A small quadcopter is loaded through its hinged nose, which is made as two bonded halves. This is the +x half, with the hinge. Heights are from the tube's mouth, on its axis.

The tube is 88 mm across. The hinge screw, 2.5 mm thick, lies along x at y -40.6, height -4.4 mm, in a slot 7.2 mm wide. The other half meets this one in a plane from x -3.3 at the mouth to x 0 at height 79.6 mm.

A camera bracket is screwed up against a face at x 21, height 42.4 mm, with an M2 screw. The camera pivots at height 61.5 mm. Its 24 mm lens reaches 21.5 mm from there, and swings from 6° behind the axis to 48° toward the hinge. A latch leaf, 12 x 2 mm, is held at y 40 to 42, height 18 to 24 mm.

The open nose must bear 5 N at its tip. It stops at 96°, where the hinge's tongue meets the slot's floor, 3.8 mm below the screw's axis; a cord from the other half to the tube comes taut just before that and shares the load. It flies in full sun; 300 a year.

The hinge is the hard part: 5 N at the tip acts some 84 mm from the screw, and half of the nose hangs on a glued seam. A butt joint in a 1 mm wall would peel. So this half carries laps behind the seam. The one round the tongue is 40 mm wide and 36 mm high, and reaches about 17 mm behind the other half, which puts the bond in shear.

The tongue is 6.6 mm wide, with 0.3 mm play a side, and leaves at least 1.8 mm of material round its 2.8 mm bore. A rib runs from it up to the lap.

It is printed in ASA, upright on support, in 0.2 mm layers. The wall is two beads of 0.5 mm. The lens notch is 29.4 mm across at its widest, for the 24 mm lens, and ends in an upright land, not a feather edge. The bracket's boss takes a heat-set M2 insert.

The model, in build123d:

```python
"""Nose right. The tube's mouth, from which the brief counts heights, is at z = 348 (NOSE_SEAM) here."""

import math
from functools import cache
from build123d import *

UP = (Align.CENTER, Align.CENTER, Align.MIN)
TUBE_R = 44
WALL = 1.0
NOSE_SEAM = 348
NOSE_TIP = 427.6
NOSE_SHOULDER = 364
NOSE = [(TUBE_R, NOSE_SHOULDER), (43.6, 372), (42.3, 379.5), (40.1, 387.5), (37.1, 395.3), (33.5, 403), (29, 411.6), (23.4, 420.4), (18.5, NOSE_TIP)]
NOTCH_Y, NOTCH_SLOPE = -10, 40  # where and how steeply the lens notch leaves the tip
TIP_BORE, NOTCH_W, NOTCH_L = 35, 29.4, 37
HINGE_Y, HINGE_Z = -40.6, 343.6
TONGUE_W = 6.6
HINGE_BORE = 2.8
LATCH_W = 12
LATCH_T = 2
LATCH_ROOT = 366
LATCH_BACK = 42
LATCH_GRIP = 6
LAP_Z, LAP_H = 378, 28
HINGE_LAP_W, HINGE_LAP_H = 40, 36
CRADLE_Z = 388
CRADLE_T = 2.4
CRADLE_SCREW = 21
CRADLE_BOSS = 6
M2_INSERT = 3
M2_BOSS = 6.4


def inside(profile, wall):
    """A profile moved in by one wall, at the same heights."""
    slopes = [(profile[max(k - 1, 0)], profile[min(k + 1, len(profile) - 1)]) for k in range(len(profile))]
    return [(r - wall * math.hypot(1, (b[0] - a[0]) / (b[1] - a[1])), z) for (r, z), (a, b) in zip(profile, slopes)]


def ogive(profile, straight_to=None, last=None):
    """A solid of revolution that leaves its first point parallel to the axis, after a straight length if there is one."""
    (r0, z0), (r1, z1) = profile[0], profile[-1]
    with BuildPart() as solid:
        with BuildSketch(Plane.XZ):
            with BuildLine():
                Spline(*profile, tangents=((0, math.copysign(1, z1 - z0)), last or (r1 - profile[-2][0], z1 - profile[-2][1])))
                foot = [(0, z0)] if straight_to is None else [(r0, straight_to), (0, straight_to)]
                Polyline((r0, z0), *foot, (0, z1), *([(r1, z1)] if r1 else []))
            make_face()
        revolve(axis=Axis.Z)
    return solid.part


@cache
def nose_shell():
    """The whole nose, before it is parted."""
    room = inside(NOSE, WALL)
    with BuildPart() as nose:
        add(ogive(NOSE, NOSE_SEAM))
        with BuildPart(mode=Mode.SUBTRACT):
            add(ogive([(TUBE_R - WALL, NOSE_SHOULDER), *room[1:]], NOSE_SEAM))
            # A block for the latch and bosses for the camera's cradle
            with Locations((0, LATCH_BACK + 2, LATCH_ROOT)):
                Box(LATCH_W + 4, 2 * (LATCH_T + 3.6), LATCH_GRIP + WALL, align=UP, mode=Mode.SUBTRACT)
            with BuildSketch(Plane.XY.offset(CRADLE_Z + CRADLE_T)):
                with Locations((CRADLE_SCREW + 10, 0), (-CRADLE_SCREW - 10, 0)):
                    SlotCenterToCenter(20, M2_BOSS)
            extrude(amount=CRADLE_BOSS, mode=Mode.SUBTRACT)
        with Locations((CRADLE_SCREW, 0, CRADLE_Z + CRADLE_T), (-CRADLE_SCREW, 0, CRADLE_Z + CRADLE_T)):
            Cylinder(M2_INSERT / 2, CRADLE_BOSS, align=UP, mode=Mode.SUBTRACT)
        with Locations((0, LATCH_BACK - LATCH_T / 2, LATCH_ROOT)):
            Box(LATCH_W + 0.3, LATCH_T + 0.3, LATCH_GRIP, align=UP, mode=Mode.SUBTRACT)
        split(bisect_by=Plane((0, NOTCH_Y, NOSE_TIP), z_dir=(0, -math.sin(math.radians(NOTCH_SLOPE)), math.cos(math.radians(NOTCH_SLOPE)))), keep=Keep.BOTTOM)
        # The opening has an upright land in place of a feather edge
        with BuildSketch(Plane.XY.offset(NOSE_TIP)):
            Circle(TIP_BORE / 2)
            with Locations((0, NOTCH_Y + 1)):
                Ellipse(NOTCH_W / 2, NOTCH_L / 2)
        extrude(amount=LAP_Z + LAP_H - NOSE_TIP, mode=Mode.SUBTRACT)
    return nose.part


NOSE_PARTING = Plane((-TONGUE_W / 2, 0, NOSE_SEAM), z_dir=(NOSE_TIP - NOSE_SEAM, 0, -TONGUE_W / 2))

knuckle = TUBE_R + HINGE_Y
with BuildPart() as half:
    add(nose_shell())
    split(bisect_by=NOSE_PARTING)
    # Laps behind the seam, on which the other half is bonded; a wide one round the tongue's root spreads the hinge's load over both halves
    for stand_off, x0, x1 in ((WALL + 0.1, -6, 3), (WALL / 2, -0.5, 3)):
        with BuildPart():
            add(ogive(inside(NOSE, stand_off), NOSE_SEAM))
            add(ogive(inside(NOSE, 2 * WALL + 0.1), NOSE_SEAM), mode=Mode.SUBTRACT)
            with BuildPart(mode=Mode.INTERSECT):
                with Locations(((x0 + x1) / 2, 0, LAP_Z)):
                    Box(x1 - x0, 2 * TUBE_R, LAP_H, align=UP)
                with Locations((0, -TUBE_R, NOSE_SEAM)):
                    Box(HINGE_LAP_W, TUBE_R, HINGE_LAP_H, align=UP)
            if stand_off < WALL:
                split(bisect_by=NOSE_PARTING)
    # Hinge tongue; its rib runs up to the lap
    with BuildPart():
        with BuildSketch(Plane.YZ):
            with Locations((HINGE_Y, HINGE_Z)):
                Circle(knuckle)
            Polygon((-TUBE_R, HINGE_Z), (HINGE_Y + knuckle, HINGE_Z), (HINGE_Y + knuckle, NOSE_SEAM + 2), (HINGE_Y, LAP_Z + 2), (HINGE_Y - 1, LAP_Z + 2), (-TUBE_R + 0.6, NOSE_SHOULDER), (-TUBE_R + 0.6, NOSE_SEAM), (-TUBE_R, NOSE_SEAM), align=None)
            with Locations((HINGE_Y, HINGE_Z)):
                Circle(HINGE_BORE / 2, mode=Mode.SUBTRACT)
        extrude(amount=TONGUE_W / 2, both=True)
        Cylinder(TUBE_R - 0.05, NOSE_TIP, align=UP, mode=Mode.INTERSECT)
        split(bisect_by=NOSE_PARTING)

result = half.part
```
